- Needed: 40 a year.
- A recess that holds a work lamp inside the sloping flank of an underwater robot, safe from knocks, and trims the opening.
- Datum: x to the rear, y outward, z up.
- Flank: 4 mm sheet, leaning in 24 degrees. Its opening has a lower edge at y 317, z 376, from x 360 to 582, and an upper edge at y 276, z 468, from x 360 to 490.
- Behind it stands a flat 5 mm post with its face at y 249. It has M5 threads at x 400 and 478, z 455, and an M20 × 1.5 thread at x 392, z 408.
- Lamp: 38 mm across, 17 mm deep, on a hollow M20 stud 10 mm long that clamps the pocket to the post. Its 16 mm plug goes through first.
- Muddy water, light knocks, no other load.

The opening is a skewed four-sided shape on a slope, while the lamp needs an upright back. A mould for that would serve only 40 pieces a year, so I print it in PA12 powder, which needs no tool and does not rust.

A 4 mm rim overlaps the opening by 11 mm and hides the gap round the body, which is 2.2 to 4 mm at the flank's outer face. From there the walls, 2.7 to 3 mm thick, run straight in to the post.

The opening is cut square to the leaning sheet, so with 2.2 mm all round at the outer face, only 0.4 mm would be left above the body at the sheet's inner edge, and 1 mm beside its slanted wall. A welded post can easily stand 1 mm off, both upward and rearward, and then the pocket would jam before its screws line up. So the body's top wall lies 1.6 mm lower and its slanted wall 1 mm further in: that gives 2 mm at both and still leaves 2 mm over the screw heads.

The back is 3 mm, so the 10 mm stud passes it and the 5 mm post with 2 mm to spare. Its 21 mm hole lets the plug through. The lamp ends well behind the flank's face.

At the top the slope leaves little depth, so I keep a solid ledge there, 20 mm thick. Its face at y 269 lets the two M5 screws be reached from outside, and they clamp solid material instead of a thin wall.

CAD program (CadQuery, mm):

```python
"""Side pocket left. Here y runs to the robot's right, so the brief's outward y values are negative."""

import cadquery as cq

X, Y, Z = cq.Vector(1, 0, 0), cq.Vector(0, 1, 0), cq.Vector(0, 0, 1)
CLEAR = {3: 3.4, 4: 4.5, 5: 5.5, 6: 6.6, 8: 9, 10: 11, 12: 13.5, 16: 18}  # clearance holes

HOUSING_T = 4
HOUSING_Y = 327
HOUSING_CREASE = 342
HOUSING_TOP = 502
HOUSING_TOP_Y = 257
POCKET = [(360, 35), (582, 35), (490, 136), (360, 136)]  # x, and the way up the slope from the crease
POCKET_BODY = [(360, 35), (580.65, 35), (490.25, 134.25), (360, 134.25)]  # its top 1.6 lower and its slanted side 1 further in, to clear the opening's inner edge
POCKET_RIM, POCKET_RIM_T, POCKET_WALL, POCKET_BACK = 11, 4, 3, 249
POCKET_SCREWS, POCKET_LEDGE, SIDE_LAMP = [(400, 455), (478, 455)], (269, 446), (392, 408)  # the screws sit on a ledge along the top: its face and its lower edge
SIDE_LAMP_THREAD = (20, 1.5)


def outline(points, radius):
    return cq.Sketch().polygon([*points, points[0]]).vertices().fillet(radius).reset()


def slope_face(side):
    """The outer face of a housing's slope; its y leads up from the crease."""
    n = cq.Vector(0, side * (HOUSING_TOP - HOUSING_CREASE), HOUSING_Y - HOUSING_TOP_Y).normalized()
    return cq.Plane(cq.Vector(0, side * HOUSING_Y, HOUSING_CREASE) + n * HOUSING_T, X, n)


def inset(points, d):
    """A convex, counterclockwise outline with every side moved in by d."""
    p = [cq.Vector(*c) for c in points]
    ways = [Z.cross(b - a).normalized() for a, b in zip(p, p[1:] + p[:1])]
    return [(c + (u + v) * (d / (1 + u.dot(v)))).toTuple()[:2] for c, u, v in zip(p, ways[-1:] + ways[:-1], ways)]


side = -1

face = slope_face(side)


def room(shrink, back, out=0, top=HOUSING_TOP):
    """From the slope, or from out in front of it, straight in to the pocket's back."""
    opening = outline(inset(POCKET_BODY, shrink), 5).faces().val().moved(cq.Location(face))
    body = cq.Solid.extrudeLinear(opening.translate(Y * (side * out)), Y * 150)
    keep = (
        cq.Workplane("XY")
        .box(350, 400 - back, top - 300, centered=False)
        .translate((300, -400, 300))
    )
    return cq.Workplane(obj=body).intersect(keep)


pocket = (
    cq.Workplane(face)
    .placeSketch(outline(inset(POCKET, -POCKET_RIM), 9))
    .extrude(POCKET_RIM_T)
    .faces(cq.selectors.DirectionMinMaxSelector(face.zDir))
    .edges()
    .fillet(2.5)
)
pocket = (
    pocket.union(room(2.2, POCKET_BACK))
    .cut(room(2.2 + POCKET_WALL, POCKET_BACK + POCKET_WALL, 2 * POCKET_RIM_T, POCKET_LEDGE[1]))
    .cut(room(2.2 + POCKET_WALL, POCKET_LEDGE[0], 2 * POCKET_RIM_T))
)

back_plane = cq.Workplane("XZ", origin=(0, side * POCKET_BACK, 0))
screws = (
    back_plane.pushPoints(POCKET_SCREWS)
    .circle(CLEAR[5] / 2)
    .extrude(POCKET_LEDGE[0] - POCKET_BACK, both=True)
)
lamp = (
    back_plane.pushPoints([SIDE_LAMP])
    .circle(SIDE_LAMP_THREAD[0] / 2 + 0.5)
    .extrude(POCKET_LEDGE[0] - POCKET_BACK, both=True)
)

result = pocket.cut(screws).cut(lamp)
```
